- Removable rear cover of a wheeled robot. Heights are from the floor, widths from the middle.
- It closes two side panels, 272 mm out up to 412 mm high, narrowing to 152 mm out at 458 mm and above. Their rear edges stand vertical to 348 mm, then lean forward 30.5 degrees. The hem is 168 mm high. At the top each side panel turns in over the deck in a 30 mm rim, mitred at 45 degrees towards the cover.
- Fixings, all M4: two rail ends 165 mm out, 300 mm high; two holes in a level deck at 768 mm, 95 mm out, 17 to 18 mm forward of the cover's top edge. Joined-on tabs meet the side panels.
- A battery comes out rearward between 33 and 103 mm off centre, up to 413 mm high. Fuses beside it, up to 130 mm out on the other side, need hand access. So do two cable plugs, 135 mm out on either side; one serves this cover's button and socket.
- Electronics near 540 mm need air and access.
- It carries an M16 stop button and an M12 charging socket near 690 mm.
- One a year.

Flat facets let one sheet follow the side panels with no tool. I cut it from 1.5 mm 5052-H32, which bends and welds well, and fold it twice: 30.5 degrees at the crease, then 59.5 degrees into a 30 mm rim that lies on the deck.

The lower opening is 220 mm wide and runs from the hem to 432 mm, so the battery passes with about 19 mm above it. Fuses and plugs beyond its edge are reached by hand from inside the opening. A second opening, 220 x 130 mm, faces the electronics. About 60 mm of sheet remains between the two, and 42 mm beside the upper one.

Separate covers close both openings, the upper one slotted for air. Their screws go into clinch nuts in 5.4 mm holes, as the sheet is too thin to tap. The panel's own M4 holes are 5.5 mm, which leaves 0.75 mm each way for the error of bends and welded frame. Over the 468 mm from rail ends to deck even a good welded frame can be 2 mm out; then file the rail holes to suit and put 12 mm washers under the heads. The button and socket holes are 16.2 and 12.2 mm.

The part in build123d (millimetres):

```python
"""Skirt rear."""

import math
from build123d import *

TORSO_Y = -30
CLEAR = {2.5: 2.9, 3: 3.4, 4: 4.5, 5: 5.5, 6: 6.6}
CLINCH_HOLE = 5.4  # for a self-clinching M4 nut
RAIL_X = 165
UPPER_Z = 300
DECK_Z = 768
SKIRT_T, SKIRT_HALF, TOWER_HALF = 1.5, 272, 152
HEM_Z, HIP_Z, WAIST_Z, SKIRT_TOP = 168, 412, 458, DECK_Z + SKIRT_T
SKIRT_REAR, REAR_CREASE_Z, REAR_LEAN = 300, 348, 30.5
SKIRT_RIM, RIM_SCREWS, SEAM = 30, (190, 128), 0.3
HATCH_W, HATCH_H, HATCH_Z, HATCH_LAP = 220, 130, 540, 18
DOOR_W, DOOR_TOP, DOOR_SCREW_Z = 220, 432, (195, 325)  # battery, fuses and the skirt's plugs lie behind this door
STOP_X, STOP_Z, STOP_HOLE, JACK_HOLE = 60, 690, 16.2, 12.2
Y = Vector(0, 1, 0)


def tan(degrees):
    return math.tan(math.radians(degrees))


def corners(wide, long, x=0, y=0):
    return [(x + i * wide / 2, y + j * long / 2) for i in (-1, 1) for j in (-1, 1)]


def punch(d, points):
    """Cuts round holes into the sketch being drawn."""
    with Locations(*points):
        Circle(d / 2, mode=Mode.SUBTRACT)


class Sheet:
    """Sheet metal, bent about lines along y. The section lists its underside's corners as (x, z); the metal lies to their left.

    The blank is drawn in u (along the section, from its first corner) and y.
    """

    def __init__(self, section, t, r=None):
        self.t, self.r = t, r or t
        self.k = 0.38 if self.r <= t else 0.43
        points = [Vector(x, 0, z) for x, z in section]
        ways = [(b - a).normalized() for a, b in zip(points, points[1:])]
        self.angles = [a.get_signed_angle(b, -Y) for a, b in zip(ways, ways[1:])]
        setbacks = [0, *((self.r + t * (a > 0)) * tan(abs(a) / 2) for a in self.angles), 0]
        self.spans, self.planes, u = [], [], 0
        for i, (way, angle) in enumerate(zip(ways, [*self.angles, 0])):
            straight = (points[i + 1] - points[i]).length - setbacks[i] - setbacks[i + 1]
            self.spans.append((u, u + straight))
            self.planes.append(Plane(origin=points[i] + way * (setbacks[i] - u), x_dir=way, z_dir=way.cross(Y)))
            u += straight + math.radians(abs(angle)) * (self.r + self.k * t)
        self.length = u

    def u(self, leg, x=None, z=None):
        """Where the point of a leg with this x, or this z, lies in the blank."""
        plane = self.planes[leg]
        return (x - plane.origin.X) / plane.x_dir.X if z is None else (z - plane.origin.Z) / plane.x_dir.Z

    def place(self, leg, u, y=0, up=0):
        """A place on a leg: u and y in the blank, so far above its underside."""
        return self.planes[leg].location * Pos(u, y, up)

    def formed(self, blank):
        """The blank as it leaves the brake."""
        with BuildPart() as piece:
            for plane, (start, end) in zip(self.planes, self.spans):
                with BuildSketch(plane):
                    add(blank)
                    with Locations((start, 0)):
                        Rectangle(end - start, 1000, align=(Align.MIN, Align.CENTER), mode=Mode.INTERSECT)
                extrude(amount=self.t, dir=plane.z_dir)
            for leg, angle in enumerate(self.angles):
                plane, start, end = self.planes[leg], self.spans[leg][1], self.spans[leg + 1][0]
                middle = Edge.make_line(((start + end) / 2, -500), ((start + end) / 2, 500))
                centre = plane.from_local_coords((start, 0, self.t + self.r if angle > 0 else -self.r))
                with BuildSketch(Plane(origin=plane.from_local_coords((start, 0, self.t / 2)), x_dir=Y, z_dir=plane.x_dir)):
                    for stretch in blank.face().intersect(middle):
                        with Locations((stretch.center().Y, 0)):
                            Rectangle(stretch.length, self.t)
                revolve(axis=Axis(centre, -Y if angle > 0 else Y), revolution_arc=abs(angle))
        return piece.part


def symmetric(half):
    """Draws the outline whose upper half runs through these (u, y) corners."""
    Polygon(*[(u, -y) for u, y in half], *half[::-1], align=None)


def rear_y(z, inside=0):
    return min(SKIRT_REAR - inside, SKIRT_REAR - (z - REAR_CREASE_Z) * tan(REAR_LEAN) - inside / math.cos(math.radians(REAR_LEAN)))


REAR = Sheet([(SKIRT_REAR, HEM_Z), (SKIRT_REAR, REAR_CREASE_Z), (rear_y(SKIRT_TOP), SKIRT_TOP), (rear_y(SKIRT_TOP) - SKIRT_RIM, SKIRT_TOP)], SKIRT_T)
DOOR_SCREWS = [(z - HEM_Z, s * (DOOR_W + HATCH_LAP) / 2) for z in DOOR_SCREW_Z for s in (-1, 1)]
HATCH_U = REAR.u(1, z=HATCH_Z)
STOP_U = REAR.u(1, z=STOP_Z)
HATCH_SCREWS = corners(HATCH_H + HATCH_LAP, HATCH_W + HATCH_LAP)
REAR_SCREWS = [(REAR.u(0, z=UPPER_Z), s * RAIL_X) for s in (-1, 1)]


def end_panel(panel, way):
    """The cover's outline, with the holes in its rim; way is 1, as x points to the robot's rear."""
    (_, bend), (rim, end) = panel.spans[1:]
    half = TOWER_HALF - 2 * SKIRT_T - SEAM  # the rim is mitred between the side panels' rims
    with BuildSketch() as outline:
        symmetric([(0, SKIRT_HALF), (panel.u(1, z=HIP_Z), SKIRT_HALF), (panel.u(1, z=WAIST_Z), TOWER_HALF), (bend, TOWER_HALF), (bend, half), (rim, half), (end, half - (end - rim))])
        punch(CLEAR[5], [(panel.u(2, x=way * TORSO_Y + RIM_SCREWS[1] / 2), s * RIM_SCREWS[0] / 2) for s in (-1, 1)])
    return outline.sketch


def blank_skirt_rear():
    with BuildSketch() as blank:
        add(end_panel(REAR, 1))
        punch(CLEAR[5], REAR_SCREWS)
        with Locations((HATCH_U, 0)):
            RectangleRounded(HATCH_H, HATCH_W, 15, mode=Mode.SUBTRACT)
            punch(CLINCH_HOLE, HATCH_SCREWS)
        RectangleRounded(2 * REAR.u(1, z=DOOR_TOP), DOOR_W, 10, mode=Mode.SUBTRACT)
        punch(CLINCH_HOLE, DOOR_SCREWS)
        punch(STOP_HOLE, [(STOP_U, STOP_X)])
        punch(JACK_HOLE, [(STOP_U, -STOP_X)])
    return blank.sketch


result = REAR.formed(blank_skirt_rear())
```
